The drone lands on two tubular skids of carbon fibre, 24 mm in outside diameter and 21 mm in bore. This part goes on each of the four skid ends and is all that touches the ground.

Clamps of 29 mm diameter and 46 mm length, which join the skid to its two legs, 130 mm apart, sit further in, 216 mm from the skid's end, and must stay at least 5 mm off hard ground. The last 100 mm of each skid is free for you. Loaded, the aircraft weighs about 54 kg, with its weight forward of the middle, so each front foot stands under about 160 N; allow three times that in a firm landing. The foot must stay on without tools or extra parts, in rain, sun and on warm ground. 800 a year.

One soft ring can cushion the landing and grip the tube by itself. EPDM is the choice because it lasts in sun, rain and warmth, and the shape is simple to mould over a straight core.

The bore is 23.3 mm, so the foot is stretched by 3 % onto the 24 mm skid and holds by its own grip. Outside it is 56 mm, which puts the skid's axis 28 mm up and leaves 28 - 14.5 = 13.5 mm under the clamps while the foot is unloaded. That leaves a little over 16 mm of rubber under the tube to take the 480 N of a firm landing.

That landing sets the outside diameter. The EPDM is 70 Shore A, about 5.5 MPa; taken as a bed of springs, it squashes by d, where 4/3 x 5.5 x 42 / 16 x √56 x d^1.5 = 480, so d is about 2.2 mm. The skid bends too, over the 216 mm from the nearer leg to the foot's middle and on between the legs: with 90 000 MPa for the tube, 480 N at both ends and no help from the legs' own stiffness, 480 x 216² x (2 x 216 + 3 x 130) / (6 x 90 000 x 6740) = 5.1 mm. So 13.5 - 2.2 - 5.1 = 6.2 mm is left under the clamps, more than the 5 mm needed. A foot of 44 mm would start from 7.5 mm and squash by 1.8 mm, which leaves only 7.5 - 1.8 - 5.1 = 0.6 mm, 4.4 mm short.

The length is 46 mm, well inside the free end of the skid. Both outer edges are rounded by 2 mm. Two shallow grooves, 1.5 mm deep, run round the outside. The ring is open at both ends and works in any position.

The model, in FreeCAD:

```python
"""Foot."""

import FreeCAD as App
import Part
from FreeCAD import Vector

LEG_D = 24
RUBBER_FIT = 0.97
FOOT_D, FOOT_BORE, FOOT_L, FOOT_GROOVES = 56, round(LEG_D * RUBBER_FIT, 1), 46, (15.5, 30.5)  # in EPDM of 70 Shore A, it keeps the clamps off the ground in a firm landing


def spun(profile):
    """A body of revolution about z from its (radius, z) corners."""
    points = [Vector(x, 0, z) for x, z in profile]
    face = Part.Face(Part.makePolygon(points + points[:1]))
    body = face.revolve(Vector(0, 0, 0), Vector(0, 0, 1), 360)
    return Part.makeSolid(body.Shells[0])


r = FOOT_D / 2
grooves = [c for z in FOOT_GROOVES for c in ((r, z - 1), (r - 1.5, z - 0.6), (r - 1.5, z + 0.6), (r, z + 1))]

foot = spun([(FOOT_BORE / 2, 0), (r, 0), *grooves, (r, FOOT_L), (FOOT_BORE / 2, FOOT_L)])
rims = [
    e
    for e in foot.Edges
    if isinstance(e.Curve, Part.Circle)
    and abs(e.Curve.Radius - r) < 1e-4
    and min(abs(e.CenterOfMass.z), abs(e.CenterOfMass.z - FOOT_L)) < 1e-4
]

result = foot.makeFillet(2, rims)
Part.show(result)
```
